Design the outlet pipe below a cooking pot's drain valve. Heights are from the floor, with the pot upright. The valve's lower port is female Rp 1, faces straight down on the pot's axis, and its face is at 367 mm; the thread takes 14 mm of pipe. When open, the valve's handle hangs down to 289 mm on the cook's side, which is the front. Near-boiling water has to leave below that handle, away from the cook, into a floor gully, with the mouth at least 150 mm up.

The pipe swings to the rear with the pot, round a pivot at 777 mm on the same axis. A 19 mm cross tube at the back of the stand, 245 mm behind the axis and at 110 mm, must be missed. It unscrews for cleaning. 200 a year.

The thread settles the wall. An R1 thread leaves about 29.6 mm across its root at the pipe's end. In 33.7 mm pipe with a 3.2 mm wall the bore is 27.3 mm, so 1.17 mm of metal stays under the root. A 2.6 mm wall would leave under 0.6 mm. It is therefore the medium series, in 304 stainless, cut with a pipe die and polished.

The top 60 mm is straight: 17 mm of thread, and a plain length for the bender to hold. A 30-degree bend then turns the pipe to the rear. Its 100 mm radius is about three diameters, so the wall doesn't buckle. A straight 90 mm follows, which aims the water.

The middle of the mouth is 193 mm above the floor and 58 mm behind the axis. That is about 95 mm below the open handle, and its lowest edge is still 184 mm up. In the swing the pipe's end reaches 594 mm from the pivot and passes the rear tube with over 100 mm to spare.

The model, in CadQuery:

```python
"""Tail pipe. Leads the hot water down past the valve's handle and away from the cook. Z runs down from its threaded end."""

import math

import cadquery as cq

DRAIN_D = 33.25
DRAIN_THREAD = 17
TAIL_D, TAIL_WALL, TAIL_TOP, TAIL_BEND, TAIL_BEND_R, TAIL_END = 33.7, 3.2, 60, 30, 100, 90  # 1 inch pipe of the medium series, for threading


def ring(outside, bore, length):
    return cq.Workplane("XY").circle(outside / 2).circle(bore / 2).extrude(length)


bend = math.radians(TAIL_BEND)
path = (
    cq.Workplane("XZ")
    .lineTo(0, TAIL_TOP)
    .tangentArcPoint((TAIL_BEND_R * (1 - math.cos(bend)), TAIL_BEND_R * math.sin(bend)), relative=True)
    .polarLine(TAIL_END, 90 - TAIL_BEND)
)

pipe = (
    cq.Workplane("XY")
    .circle(TAIL_D / 2)
    .circle(TAIL_D / 2 - TAIL_WALL)
    .sweep(path)
    .cut(ring(2 * TAIL_D, DRAIN_D, DRAIN_THREAD))  # R1, cut with a pipe die; its taper is left off
)

result = pipe
```
